The socket joins a drone's carbon arm to its folding hinge.

Datum: the pivot axis at mid-height; x along the arm, y toward the latch.
- Tube: 40 mm outside, 37 inside, axis at y 26. It has a 4.1 mm cross hole at x 30 in the flank toward the pivot, for a blind rivet, and its end lies at x 12.
- Pivot: 8 mm pin in two flanged bushes, 10 mm outside, 7.5 long, flanges 1 mm. The fork's gap is 20.2 mm.
- Bracket: a flat face at x 8 stops the open arm.
- Latch: an 8 mm trunnion at x 17, y 55.3, with an M5 rod through it along the arm. It pushes with 2 kN toward the bracket.
- Leads pass through the middle, stacked 15 mm high.

The rotor lifts 162 N at x 503. The tube must not slip, turn or rattle. Rain and grit; 400 a year.

At x 68, where I end the socket, the tube carries 162 N × 0.435 m = 70 N m. I let it engage 56 mm, so the seat takes that as a couple of about 2 kN. The sleeve's wall is only 2 mm, which calls for 7075, milled and anodised.

The seat is 40.06 mm wide, to slide on. A 1 mm slit opens it toward the mouth, and two M3 screws beside it close it on the tube. Friction alone might creep, so the rivet through the flank fixes angle and depth. It lies clear of the slit.

The tube butts on a shoulder at x 12. A 34 mm way beyond it passes the leads.

The pivot lug is 18 mm high; with its bush flanges it leaves 0.2 mm in the fork. An ear of 5.5 mm radius holds the trunnion, and a 5.4 mm slot lets the rod through. Large fillets lead both lugs into the sleeve.

CAD program (build123d, mm):

```python
"""Tube socket."""

import math
from build123d import *

CLEAR = {2.5: 2.9, 3: 3.4, 4: 4.5, 5: 5.5}
COUNTERBORE = 6  # for an M3 cap screw
RIVET_HOLE = 4.1
LEAD_IN, TUBE_LEAD_IN = 0.3, 0.8  # chamfers at the mouths of pin holes and tube seats
TUBE_D = 40
TUBE_PLAY = 0.06
AXIS_Y = 26
SLEEVE_R = 22
JOINT_FACE = 8
PIVOT_EAR_R = 7.5
SOCKET_BLEND = 8.5
WEB_R = 6.5
LUG_H = 18
BUSH_D = 10
SOCKET_END, SOCKET_FLOOR, SOCKET_WAY, SOCKET_FLAT = 68, 12, 34, 22.5
PINCH_SCREWS, PINCH_START, PINCH_EDGE, PINCH_SEAT = [(54, 0), (63.5, 0)], 49.5, -4, 6
SLIT, SLIT_SAW, SLIT_END = 1, 40, (47, -12.5)
SOCKET_RIVET = 30  # in the flank toward the pivot
ROD_X = 17
ROD_Y = 55.3
ROD_EAR_R = 5.5
TRUNNION_D = 8
ROD_SLOT, ROD_SLOT_Y = 5.4, 49
UP = (Align.CENTER, Align.CENTER, Align.MIN)
X = Vector(1, 0, 0)
Z = Vector(0, 0, 1)


def facing(point, way):
    """A place at point whose z points along way."""
    return Plane(origin=point, z_dir=way).location


def outline(corners, on=Plane.XY):
    """A closed outline: (x, y) is a sharp corner, (x, y, r) a rounded one and ((x, y), r) an eye round a pin. With eyes it runs anticlockwise."""
    eyes = [(Vector(*c[0]), c[1]) if isinstance(c[0], tuple) else (Vector(*c[:2]), 0) for c in corners]
    sides = []
    for (a, ra), (b, rb) in zip(eyes, eyes[1:] + eyes[:1]):
        heading = math.atan2((b - a).Y, (b - a).X) + math.asin((ra - rb) / (b - a).length)
        way = Vector(math.cos(heading), math.sin(heading))
        sides.append([a + way.cross(Z) * ra, b + way.cross(Z) * rb, way])
    for corner, before, after in zip(corners, sides[-1:] + sides, sides):
        if len(corner) == 3:
            back = corner[2] * math.tan(math.radians(before[2].get_angle(after[2])) / 2)
            before[1], after[0] = before[1] - before[2] * back, after[0] + after[2] * back
    with BuildSketch(on) as sketch:
        with BuildLine():
            for (start, end, way), after in zip(sides, sides[1:] + sides[:1]):
                Line(start, end)
                if (after[0] - end).length > 1e-6:
                    TangentArc(end, after[0], tangent=way)
        make_face()
    return sketch.sketch


def winged(radius, wings, blend, on):
    """A round sleeve with side wings (side, reach, low, high), blended into it."""
    with BuildSketch(on) as sketch:
        Circle(radius)
        for side, reach, low, high in wings:
            with Locations((side * reach / 2, (low + high) / 2)):
                Rectangle(reach, high - low)
        fillet([v for v in sketch.vertices() if abs(math.hypot(v.X, v.Y) - radius) < 1e-4 and abs(v.Y) > 1e-4], blend)
    return sketch.sketch


def rod(d, start, end):
    """A round bar between two points."""
    return Solid.make_cylinder(d / 2, (Vector(end) - Vector(start)).length, Plane(origin=start, z_dir=Vector(end) - Vector(start)))


def turned(profile):
    """A half section (diameter, z), ready to revolve about z."""
    return outline([(d / 2, z) for d, z in profile], Plane.XZ)


def seat(d, mouth, end, lead=LEAD_IN, through=False):
    """A bore with a lead-in chamfer at its mouth, or at both ends."""
    way = Vector(end) - Vector(mouth)
    far = [(d, way.length - lead), (d + 2 * lead, way.length)] if through else [(d, way.length)]
    with BuildPart() as bore:
        revolve(turned([(0, 0), (d + 2 * lead, 0), (d, lead), *far, (0, way.length)]), Axis.Z)
    return bore.part.moved(facing(mouth, way))


def pin_hole(d, place, height):
    """A reamed hole through a lug of that height."""
    return seat(d, (*place, height / 2), (*place, -height / 2), through=True)


low, high = AXIS_Y - SOCKET_FLAT, AXIS_Y + SOCKET_FLAT
face = Plane.YZ.offset(JOINT_FACE).shift_origin((JOINT_FACE, AXIS_Y, 0))
with BuildPart() as socket:
    extrude(winged(SLEEVE_R, [(s, 40, -LUG_H / 2, LUG_H / 2) for s in (1, -1)], SOCKET_BLEND, face), SOCKET_END - JOINT_FACE, dir=X)
    Box(2 * JOINT_FACE, 30, LUG_H)
    plan = [((0, 0), PIVOT_EAR_R), (24, low, WEB_R), (PINCH_START - 3, low, WEB_R), (PINCH_START + 1, PINCH_EDGE, 3), (SOCKET_END, PINCH_EDGE, 2), (SOCKET_END, high), (34, high, WEB_R),
            ((ROD_X, ROD_Y), ROD_EAR_R), (JOINT_FACE, high), (JOINT_FACE, PIVOT_EAR_R, 4.5)]
    extrude(outline(plan), SLEEVE_R + 1, both=True, mode=Mode.INTERSECT)
    add(rod(SOCKET_WAY, (-JOINT_FACE, AXIS_Y, 0), (SOCKET_END, AXIS_Y, 0)), mode=Mode.SUBTRACT)
    add(seat(TUBE_D + TUBE_PLAY, (SOCKET_END, AXIS_Y, 0), (SOCKET_FLOOR, AXIS_Y, 0), TUBE_LEAD_IN), mode=Mode.SUBTRACT)
    with Locations((0, ROD_SLOT_Y)):
        Box(2 * SOCKET_END, 20, ROD_SLOT, align=(Align.CENTER, Align.MIN, Align.CENTER), mode=Mode.SUBTRACT)
    with BuildSketch():
        SlotCenterPoint((SOCKET_END + 10, SLIT_END[1]), SLIT_END, SLIT_SAW)
    extrude(amount=SLIT / 2, both=True, mode=Mode.SUBTRACT)
    add([pin_hole(BUSH_D, (0, 0), LUG_H), seat(TRUNNION_D, (ROD_X, ROD_Y, LUG_H / 2), (ROD_X, ROD_Y, -LUG_H))], mode=Mode.SUBTRACT)
    add(rod(RIVET_HOLE, (SOCKET_RIVET, low, 0), (SOCKET_RIVET, AXIS_Y, 0)), mode=Mode.SUBTRACT)
    with Locations(*PINCH_SCREWS):
        Hole(3 / 2)
        Cylinder(CLEAR[3] / 2, SLEEVE_R, align=UP, mode=Mode.SUBTRACT)
        with Locations((0, 0, PINCH_SEAT)):
            Cylinder(COUNTERBORE / 2, SLEEVE_R, align=UP, mode=Mode.SUBTRACT)

result = socket.part
```
